Behind the service door of a 48 V robot stands its power board, upright. Whoever opens the door should reach the blade fuses and nothing else on the board. Design the part that carries the board and shields it.

Datum: the board's centre, projected onto your part's front face, which looks at the door. The board is 160 wide and 130 high; its near side lies 10 mm behind the datum. It is screwed with M3 at x -75, 0 and 75, y ±60, and its terminal covers at x ±58 and ±75, y 0. The nine fuses sit in two rows at y ±14, in columns 20 apart out to x ±40.

The deck's top is 85.7 below the datum, with two M4 studs 14 in front and 65 either side. The robot's wall is 25.5 in front. Pulling a fuse takes up to 50 N. Make 100 a year.

A plate with a window shields the board, and a folded foot stands it on the deck. It is laser cut and bent once from 5052 aluminium, 3.04 mm thick, soft enough for pressed-in standoffs to grip.

The face is 166 mm wide and rises 68 mm above centre, 3 mm past the board on each of those edges, so the board's edges stay hidden from the door. The window is 96 × 50 mm. That leaves 8 mm beyond the centres of the outer fuse columns and 11 mm beyond those of the rows, while the terminals stay hidden.

Ten 4.2 mm holes take M3 standoffs, six for the board and four for the terminal covers. The standoffs are 10 mm long and end flush with the front, which leaves 7 mm of air between panel and board.

The foot turns towards the door, where its nuts can be reached. A 50 N pull on a fuse in the upper row bends the panel at the foot with 5.0 Nm: 20 MPa and about 0.6 mm.

The model, in build123d:

```python
"""Fuse panel, drawn where it stands in the robot.

The brief's datum is at (330.34, 55, 416). The door lies towards +x; the brief's x runs along +y here, and its y along +z.
"""

from math import radians, tan
from build123d import *

T11 = 3.04
T12 = 2.66
T13 = 2.28
SIDES = (-1, 1)
CLEAR = {3: 3.4, 4: 4.5, 5: 5.5, 6: 6.6, 8: 9}
CLINCH = {3: (4.2, 6.3, 1.5), 4: (5.4, 7.9, 2), 5: (6.4, 8.7, 2), 6: (8.7, 11, 4)}  # hole, body, height
DECK_Z = 328
DECK_TOP = DECK_Z + T13
LID_L = 722
LID_T, LID_GAP = T12, 1
WALL_X = LID_L / 2 - LID_T - LID_GAP
SWITCH_SUNK = 27
FUSE_WINDOW = (96, 50, 5)
POWER_BOARD, INTERFACE_BOARD, BOARD_T, STANDOFF_L = (160, 130), (200, 110), 1.6, 10
POWER_Y = 55
POWER_Z = 416
POWER_STUD = (68, 14)


def seat(point, out, across=None):
    """A place whose z axis points along out."""
    return Plane(point, x_dir=across, z_dir=out).location


def grid(xs, ys, z=0):
    """Places at plus and minus each x and y."""
    both = lambda values: sorted({s * v for v in values for s in SIDES})
    return [Pos(x, y, z) for x in both(xs) for y in both(ys)]


def each(frames, places):
    return [frame * place for frame in frames for place in places]


def on_end(side, z, stand=0):
    """On an end wall, seen from outside: x to the right, y up."""
    return seat((side * (WALL_X + stand), 0, z), (side, 0, 0), (0, side, 0))


HERE = Location()
BOTH_ENDS = [HERE, Rot(0, 0, 180)]
FUSE_PANEL = on_end(1, POWER_Z, -SWITCH_SUNK) * Pos(POWER_Y, 0)
FUSE_PANEL_NUTS = [Pos(FUSE_PANEL.position.X + 14, POWER_Y + s * 65, DECK_TOP + T11) for s in SIDES]
POWER_AT = FUSE_PANEL * Pos(0, 0, -STANDOFF_L) * Rot(0, 180, 0)
POWER_HOLES, INTERFACE_HOLES = (grid([0, l / 2 - 5], [w / 2 - 5], BOARD_T) for l, w in (POWER_BOARD, INTERFACE_BOARD))
STUD_COVERS, STUD_COVER_HOLES = each(BOTH_ENDS, [Pos(POWER_STUD[0], 0, BOARD_T)]), [Pos(x, 0) for x in (-10, 7)]
POWER_MOUNTS = POWER_HOLES + each(STUD_COVERS, STUD_COVER_HOLES)


def holes(places, d, depth):
    with Locations(*places):
        Cylinder(d / 2, depth, align=(Align.CENTER, Align.CENTER, Align.MAX), mode=Mode.SUBTRACT)


def pad(length, width, r, z0, z1, mode=Mode.ADD, at=(HERE,)):
    """Rectangles with round corners, or slots, from z0 to z1 of each place."""
    for place in at:
        with BuildSketch(Plane(place).offset(z0), mode=Mode.PRIVATE) as outline:
            if 2 * r >= min(length, width):
                SlotOverall(max(length, width), min(length, width), rotation=90 * (width > length))
            else:
                RectangleRounded(length, width, r)
        extrude(outline.sketch, z1 - z0, mode=mode)


def polygon(plane, points):
    """A face through points (u, v), or (u, v, corner radius)."""
    with BuildSketch(plane, mode=Mode.PRIVATE) as outline:
        Polygon(*[p[:2] for p in points], align=None)
        for p in points:
            if len(p) == 3:
                fillet(outline.vertices().sort_by_distance((*p[:2], 0))[0], p[2])
    return outline.sketch


def prism(plane, points, height, mode=Mode.ADD):
    extrude(polygon(plane, points), height, dir=plane.z_dir, mode=mode)


def setback(t, angle=90):
    """From the outside corner of a bend to where its radius starts."""
    return 2 * t * tan(radians(abs(angle) / 2))


def bend(wall, at, heading, width, t, angle=90, radius=None):
    """A bend on the sheet that lies on the plane wall. Gives the plane of the flange, with x running on from the bend."""
    start, radius = wall.location * Pos(*at) * Rot(0, 0, heading), radius or t
    pivot = Pos(0, 0, t + radius if angle > 0 else -radius)
    hinge = Plane(start * pivot)
    section = polygon(Plane(start * Plane.YZ.location), [(-width / 2, 0), (width / 2, 0), (width / 2, t), (-width / 2, t)])
    revolve(section, Axis(hinge.origin, hinge.y_dir * (-1 if angle > 0 else 1)), abs(angle))
    return Plane(start * pivot * Rot(0, -angle, 0) * pivot.inverse())


def flange(wall, at, heading, width, length, t, angle=90, r=0):
    """A bend and the flat that follows it."""
    leaf, corner = bend(wall, at, heading, width, t, angle), (r,) * (r > 0)
    prism(leaf, [(0, -width / 2), (length, -width / 2, *corner), (length, width / 2, *corner), (0, width / 2)], t)
    return leaf


CUT = Mode.SUBTRACT

face, drop = Plane(FUSE_PANEL).offset(-T11), POWER_Z - DECK_TOP - setback(T11)
half, top = (size / 2 + 3 for size in POWER_BOARD)
with BuildPart() as panel:
    prism(face, [(-half, -drop), (half, -drop), (half, top, 5), (-half, top, 5)], T11)
    flange(face, (0, -drop), -90, 2 * half, 18, T11, 90, 4)
    pad(*FUSE_WINDOW, -T11, 0, CUT, [FUSE_PANEL])
    holes(each([POWER_AT], POWER_MOUNTS), CLINCH[3][0], STANDOFF_L + BOARD_T)
    holes(FUSE_PANEL_NUTS, CLEAR[4], T11)

result = panel.part
```
